Ten times a year we need a bracket that holds the fixed end of a cable chain beside a robot's upright lift slide. Take as datum the vertical line where the slide's flat side meets the plane of the chain's end tab, which is square to that side. On the slide, two M3 threads lie 18 mm forward of the line, 8 mm above and below the tab's middle. The tab lies behind its plane and takes two countersunk M3 x 5 screws, 28 and 40 mm out from the slide at mid-height; the tab is 2 mm thick. The lift's carriage passes 34 mm forward of the plane. Chain and leads tug with up to 20 N.

Two faces at right angles, each with two screws: that is a strip with one fold. It is laser-cut from 3 mm 5052 and is 28 mm high.

The leg on the slide is 26 mm long. It holds its two 3.4 mm holes and stops 8 mm short of the passing carriage. The other leg reaches 48 mm out, which leaves 6.5 mm of metal beyond the outer chain screw.

The chain's screws come from the tab's side, so this leg carries the threads. An M3 x 5 screw uses 2 mm in the tab and 3 mm in the bracket: six turns of thread, with the tip flush. That sets the thickness. A 20 N tug at 34 mm bends the leg with 0.7 N m on 42 mm³, about 16 MPa.

The model, in build123d:

```python
"""Z chain bracket."""

from functools import cache
from typing import NamedTuple
from build123d import *

CLEAR = {2: 2.4, 2.5: 2.9, 3: 3.4, 4: 4.5, 5: 5.5, 6: 6.6, 8: 9, 10: 11}


class Slide(NamedTuple):
    width: float
    length: float  # of the channel
    end: float  # inner face of the end block
    pose: float  # middle of the carriage
    travel: tuple  # working travel of the carriage, from its pose


Z_SLIDE = Slide(64, 542, 465, 272, (-195, 160))
Z_AT = (-90, 210, 1052)
BRACKET_T = 3
DRAG_H = 15
DRAG_TAB = 16
DRAG_HOLES = 12
Z_DRAG = ((-24, 233.5, 928), 28, 100, 260)
WAY = {"+X": (1, 0, 0), "-X": (-1, 0, 0), "+Y": (0, 1, 0), "-Y": (0, -1, 0), "+Z": (0, 0, 1), "-Z": (0, 0, -1)}
CUT = Mode.SUBTRACT
DOWNWARD = (Align.CENTER, Align.CENTER, Align.MAX)


def both(half):
    return (-half, half)


def on(way, level, points=((0, 0),)):
    """Places on a face that looks that way; a point is the other two coordinates, in x, y, z order."""
    k = "XYZ".index(way[1])
    return [Location(Plane((*p[:k], level, *p[k:]), z_dir=WAY[way])) for p in points]


def across(axis, level):
    """The sketch plane square to an axis."""
    return {"X": Plane.YZ.offset(level), "Y": Plane.XZ.offset(-level), "Z": Plane.XY.offset(level)}[axis]


def folded(axis, span, points, t, r):
    """Bent sheet: one face follows the points, the metal lies to their left, r is the inside radius."""
    near = [Vector(p) for p in points]
    lefts = [(b - a).normalized().rotate(Axis.Z, 90) for a, b in zip(near, near[1:])]
    far = [p + (m + n) * (t / (1 + m.dot(n))) for p, m, n in zip(near, lefts[:1] + lefts, lefts + lefts[-1:])]
    with BuildSketch(across(axis, span[0])) as section:
        Polygon(*near, *far[::-1], align=None)
        for p, q, m, n in zip(near[1:], far[1:], lefts, lefts[1:]):
            outer, inner = (p, q) if m.cross(n).Z > 0 else (q, p)
            fillet(section.vertices().sort_by_distance(outer)[0], r + t)
            fillet(section.vertices().sort_by_distance(inner)[0], r)
    extrude(section.sketch, amount=span[1] - span[0], dir=WAY["+" + axis])


def drill(places, d, depth):
    with Locations(*places):
        Cylinder(d / 2, depth, align=DOWNWARD, mode=CUT)


def tab_holes(drag, run):
    """How far from the bend's middle the screws of a cable chain's end lie, and their two places across."""
    return drag[2 + run] + DRAG_TAB / 2, both(DRAG_HOLES / 2)


Z_BRACKET_AT = (Z_AT[0] + Z_SLIDE.width / 2, Z_DRAG[0][1] - Z_DRAG[1] + DRAG_H / 2, Z_DRAG[0][2] - tab_holes(Z_DRAG, 1)[0])
Z_BRACKET_SCREWS = [(18, z) for z in both(8)]
Z_BRACKET_DRAG_HOLES = [(Z_DRAG[0][0] + x - Z_BRACKET_AT[0], 0) for x in tab_holes(Z_DRAG, 1)[1]]


@cache
def make_z_chain_bracket():
    with BuildPart() as piece:
        folded("Z", both(14), [(0, 26), (0, 0), (48, 0)], BRACKET_T, BRACKET_T)
        drill(on("-X", 0, Z_BRACKET_SCREWS), CLEAR[3], BRACKET_T)
        drill(on("-Y", 0, Z_BRACKET_DRAG_HOLES), 3, BRACKET_T)
    return piece.part


result = make_z_chain_bracket()
```
